A tiny drone motor needs a shaft that joins its bearings, rotor cap and propeller. With the underside of the lower bearing as zero, two bearings of 1.5 mm bore fill 0 to 2 and 4.6 to 6.6 mm. Their inner rings are 2.2 mm across, the fixed outer rings start at 3.3 mm, and the shields between them stand 0.1 mm back. The cap has a 2 mm H6 bore from 6.9 to 10.7 mm; it goes on from above and only a press fit may hold it. Over it sits the propeller, with a 1.5 mm bore and a hub 5 mm high; two M2 screws hold it to the cap. Below zero come a 0.2 mm washer and a DIN 6799 clip of size 1.2, in a recess 2 mm deep, and with the clip off the rotor must pull out by hand. The propeller pulls up with 1.4 N, and quick flips bend the shaft with 23 N mm. Some 48,000 a year go into damp grass and dirt.

Damp rules out plain steel, and crashes would bend a soft shaft, so it is stainless 420: turned soft, hardened to 52 HRC, then ground where it fits.

The journal is 1.495 mm, a sliding fit in the bearings, so the rotor comes out by hand. In a flip it sees 23 x 32 / (π x 1.495³) = 70 MPa, far below what hardened 420 bears.

Above the bearings a 2.8 mm flange, 0.3 mm high, rests on the upper inner ring and stops the cap. The collar over it is 2.012 mm, held to js5, and so always tight in an H6 bore. A chamfer of 0.25 mm starts it.

The top is a 1.46 mm pilot, 3.5 mm long, which centres the propeller and lets it lift off once its two screws are out. At the foot, a 1.2 mm groove takes the clip, and the shaft ends at -1.4 mm, inside the recess.

The model, in FreeCAD:

```python
"""Shaft. A journal for the bearings, a collar that is pressed into the cap as far as its flange, and a pilot for the propeller."""

import FreeCAD as App
import Part
from FreeCAD import Vector

TUBE_H = 6.6
CAP_BOSS_Z = 6.9
SEAT_Z = 10.7
SHAFT_D, SHAFT_FOOT, FLANGE_D, COLLAR_D, PRESS = 1.5, -1.4, 2.8, 2.0, 0.012
PILOT_D, PILOT_TOP, SHAFT_CHAMFER = 1.46, 14.2, 0.25
JOURNAL_D = SHAFT_D - 0.005  # g5, so that the rotor pulls out once the clip is off
SHIM_T = 0.2
GROOVE_D = 1.2
GROOVE_W = 0.4

steps = [(JOURNAL_D, SHAFT_FOOT, TUBE_H), (FLANGE_D, TUBE_H, CAP_BOSS_Z), (COLLAR_D + PRESS, CAP_BOSS_Z, SEAT_Z), (PILOT_D, SEAT_Z, PILOT_TOP)]
cylinders = [Part.makeCylinder(d / 2, high - low, Vector(0, 0, low)) for d, low, high in steps]
shaft = cylinders[0].multiFuse(cylinders[1:]).removeSplitter()

rims = [(JOURNAL_D, SHAFT_FOOT), (COLLAR_D + PRESS, SEAT_Z), (PILOT_D, PILOT_TOP)]
edges = [
    e for e in shaft.Edges
    if isinstance(e.Curve, Part.Circle)
    and any(abs(e.Curve.Radius - d / 2) < 1e-4 and abs(e.Curve.Center.z - z) < 1e-4 for d, z in rims)
]
shaft = shaft.makeChamfer(SHAFT_CHAMFER, edges)

groove_base = Vector(0, 0, -SHIM_T - GROOVE_W)
groove = Part.makeCylinder(SHAFT_D, GROOVE_W, groove_base).cut(Part.makeCylinder(GROOVE_D / 2, GROOVE_W, groove_base))
shaft = shaft.cut(groove)

result = shaft
Part.show(result)
```
